This part joins a rover's hand to its forearm and holds the motor that rolls the gripper. 2 a year.

From the wrist pin, z along the hand, x to its front, y sideways, in mm:
- Pin 10 across, along y, locked by an M4 set screw from the end. Width at the pin: 44.
- Motor 36 across on the z axis, from z 25.5 to 136; its front is held elsewhere. It must slide in, then be gripped. Its wires leave at the rear. The roll sensor's lead, 2 across, runs back beside it at x 14, y −14, and leaves with them.
- Two lever plates, 21 apart, bolted on by four M4 at x 33 and 52, z 56 and 75. An actuator pulls them at x 44, z −3 with 900 N, up to 51° off the hand's axis.
- A cover 2 thick begins at z 92: a sheet bracket, which helps to carry the gripper, closed in front by a printed half. Inside it is 66 wide, from x −29 to 40, its corners rounded 2 at the back and 14 in front, with screws from both sides at z 99, x −19, 1 and 16.

Hand and payload bend the part by 16 N m at the pin. Outdoors, to 35 °C.

So many shapes in one piece, twice a year, point to printing. I use PETG and print it standing, with the motor's bore upright.

The block is 48 × 44 mm round a 36.2 mm bore. A 2 mm slit runs down its back, and two M4 bolts through ears draw it shut on the motor. Layers lie across the hand, but 16 N m gives only about 1.2 MPa there. The actuator bends the block more: at 51° it pulls across the hand with 700 N, which makes 31 N m where the lug begins, 44 mm from the pin. That is about 2.4 MPa, still little for PETG between its layers.

In front a lug 21 mm thick fills the gap between the lever plates. At 51° the actuator's pull turns the bolt group with 49 N m, and the worst bolt carries about 1.1 kN. On 4 × 21 mm of plastic that is 13 MPa.

Round the pin the hub is solid. A 5.6 mm hole in its end takes a heat-set M4 insert, because a set screw would strip plastic. The usual M4 insert needs that size: a 5 mm hole would be 0.6 mm too tight for it. A 12 mm hole at the back lets the wires out.

The front end is a plug, 65.8 mm wide and 14 long, that fills the cover's mouth. Six 2.7 mm holes take its tapping screws.

The model, in build123d:

```python
"""Wrist body. It hangs on the wrist pin and clamps the roll motor. LUG_BOLTS, BODY_BOLTS and BODY_SCREWS give each place as (z, x)."""

from collections import namedtuple
from build123d import *

X, Y, Z = Vector(1, 0, 0), Vector(0, 1, 0), Vector(0, 0, 1)
BOTH = (-1, 1)
PITCH = {3: 0.5, 4: 0.7, 5: 0.8, 6: 1, 8: 1.25, 10: 1.5}
BLOCK_W = 44
PIN_D = 10
CLAMP_GAP = 21
BODY_R, LUG_BOLTS = 24, [(x, z) for x in (56, 75) for z in (33, 52)]
BODY_BOLTS = ((59, -34), (81, -34))
SLEEVE_FROM = 92
SLEEVE_HALF = 35
SLEEVE_T = 2
SLEEVE_BACK = -31
SLEEVE_FRONT = 42
BODY_END = 106
BODY_SCREWS = ((99, -19), (99, 1), (99, 16))
ROLL_LEAD = (14, -14)
Bore = namedtuple("Bore", "at way d depth kind through sink", defaults=("plain", True, 0))


def drill(holes):
    """Cuts holes in the part at hand. A blind thread is drilled three pitches deeper."""
    tools = []
    for h in holes:
        mouth = Plane(Vector(h.at), z_dir=Vector(h.way))
        tools.append(Solid.make_cylinder(h.d / 2, h.depth, mouth))
        if h.kind == "tap" and not h.through:
            tools.append(Solid.make_cylinder((h.d - PITCH[h.d]) / 2, h.depth + 3 * PITCH[h.d], mouth))
        if h.sink:
            tools.append(Solid.make_cone(h.sink / 2, h.d / 2, (h.sink - h.d) / 2, mouth))
        if h.kind == "ream" and h.through:
            tools.append(Solid.make_cone(h.d / 2, h.sink / 2, (h.sink - h.d) / 2, mouth.offset(h.depth - (h.sink - h.d) / 2)))
        elif h.kind == "ream":
            tools.append(Solid.make_cone(h.d / 2, 0, 0.3 * h.d, mouth.offset(h.depth)))  # the drill's point
    add(tools, mode=Mode.SUBTRACT)


def half_section(profile):
    with BuildSketch(Plane.XZ) as section:
        Polygon(*profile, align=None)
    return section.sketch


SLEEVE_IN, PILOT = SLEEVE_HALF - SLEEVE_T, 2.7
FRONT_R, ROLL_CAN = 16, 36


def sleeve_section(inset, front):
    """The cover's outline, or with an inset the room inside it."""
    back = SLEEVE_BACK + inset
    with BuildSketch() as section:
        with Locations((back, 0)):
            Rectangle(front - back, 2 * (SLEEVE_HALF - inset), align=(Align.MIN, Align.CENTER))
        fillet(section.vertices().group_by(Axis.X)[0], 2 * SLEEVE_T - inset + (inset > SLEEVE_T))
        fillet(section.vertices().group_by(Axis.X)[-1], FRONT_R - inset if front > 30 else 2)
    return section.sketch


hub = 14
with BuildPart() as part:
    with BuildSketch(Plane.XZ) as side:
        Polygon((hub, 0), (BODY_R, 22), (BODY_R, SLEEVE_FROM), (-BODY_R, SLEEVE_FROM), (-BODY_R, 22), (-hub, 0), align=None)
        Circle(hub)
    extrude(amount=BLOCK_W / 2, both=True)
    with BuildSketch(Plane.XZ):
        with Locations((BODY_R - 10, 44)):
            RectangleRounded(46, 43, 6, align=Align.MIN)  # lug between the lever plates
        with Locations((-41, 50)):
            RectangleRounded(26, 40, 3, align=Align.MIN)  # clamp ears
    extrude(amount=CLAMP_GAP / 2, both=True)
    extrude(Pos(0, 0, SLEEVE_FROM) * sleeve_section(SLEEVE_T + 0.1, SLEEVE_FRONT - SLEEVE_T - 0.1), BODY_END - SLEEVE_FROM)
    revolve(half_section([(0, 13), (12, 19), (ROLL_CAN / 2 + 0.1, 25), (ROLL_CAN / 2 + 0.1, BODY_END), (0, BODY_END)]), Axis.Z, mode=Mode.SUBTRACT)
    with Locations((0, 0, 40)):
        Box(50, 2, BODY_END, align=(Align.MAX, Align.CENTER, Align.MIN), mode=Mode.SUBTRACT)  # clamp slit
    with BuildSketch(Plane.XY.offset(25)):
        SlotCenterPoint((0.9 * ROLL_LEAD[0], 0.9 * ROLL_LEAD[1]), ROLL_LEAD, 4.4)  # groove for the roll sensor's lead
    extrude(amount=BODY_END, mode=Mode.SUBTRACT)
    drill([Bore((0, BLOCK_W, 0), -Y, PIN_D + 0.1, 2 * BLOCK_W), Bore((0, 0, -hub), Z, 5.6, 10), Bore((-30, 0, 24), X, 12, 22)]
          + [Bore((n, BLOCK_W, t), -Y, 4.6, 2 * BLOCK_W) for t, n in (*LUG_BOLTS, *BODY_BOLTS)]
          + [Bore((n, s * SLEEVE_IN, t), Y * -s, PILOT, 12) for t, n in BODY_SCREWS for s in BOTH])

result = part.part
```
